A lifting portal stands astride the top of a long beam and carries it. This is the foot under each post. Positions are from the post's centre; "out" is toward the beam's end.

- The beam is a 76.2 mm square tube with 8 mm corner radii. It is a vacuum vessel and may not be drilled or welded here.
- The post is 44.5 mm along the beam and 63.5 mm across it.
- Two M12 bolts pass down beside the beam, 39.3 mm out and 45 mm to either side. They are tightened to 40 N·m.
- A 4.8 mm shelf between the posts ends 25.7 mm inward and must rest on the foot.
- A hoop around the beam begins 73 mm out.
- Lift per foot: 1.9 kN, and 3.4 kN at proof load.
- Painted indoor equipment; 300 a year.

Bolt preload, not the lift, sets the thickness. At 40 N·m an M12 bolt pulls about 40 / (0.2 x 0.012) = 16.7 kN. It does so 15 mm outside the flat of the beam's top. Over a 92 mm wide plate of 12.7 mm that averages 249 N·m / 2,470 mm³ = 100 MPa, and more close to the bolts.

The plate is 92 x 130 mm. It reaches 34.7 mm inward, so the shelf laps it by 9 mm, and 57.3 mm outward, which leaves 18 mm beyond the bolt centres and stays clear of the hoop. Across the beam there are 20 mm outside each bolt. The holes are 13.5 mm and the corners have a 6 mm radius.

It is laser-cut from S235, welded under the post and powder coated with the portal. A flat plate needs no tool, and the same piece turned round serves the other post.

The part in build123d (millimetres):

```python
"""Foot plate. Its origin is the middle of its underside, with x pointing out; the post's centre is at x = -11.3.

FOOT_IN, FOOT_OUT and BOLT_X are measured from the middle of the beam's length.
"""

from build123d import *

SIDES = (-1, 1)
FOOT_T = 12.7
FOOT_IN, FOOT_OUT, FOOT_D = 185, 277, 130
BOLT_X = 259
BOLT_Y = 45
BOLT_HOLE = 13.5
CORNER_R = 6
FOOT_X = (FOOT_IN + FOOT_OUT) / 2
w = FOOT_OUT - FOOT_IN
h = FOOT_D
r = CORNER_R
thick = FOOT_T
holes = [(BOLT_X - FOOT_X, side * BOLT_Y) for side in SIDES]
hole = BOLT_HOLE

with BuildPart() as plate:
    with BuildSketch():
        RectangleRounded(w, h, r)
        if holes:
            with Locations(*holes):
                Circle(hole / 2, mode=Mode.SUBTRACT)
    extrude(amount=thick)

result = plate.part
```
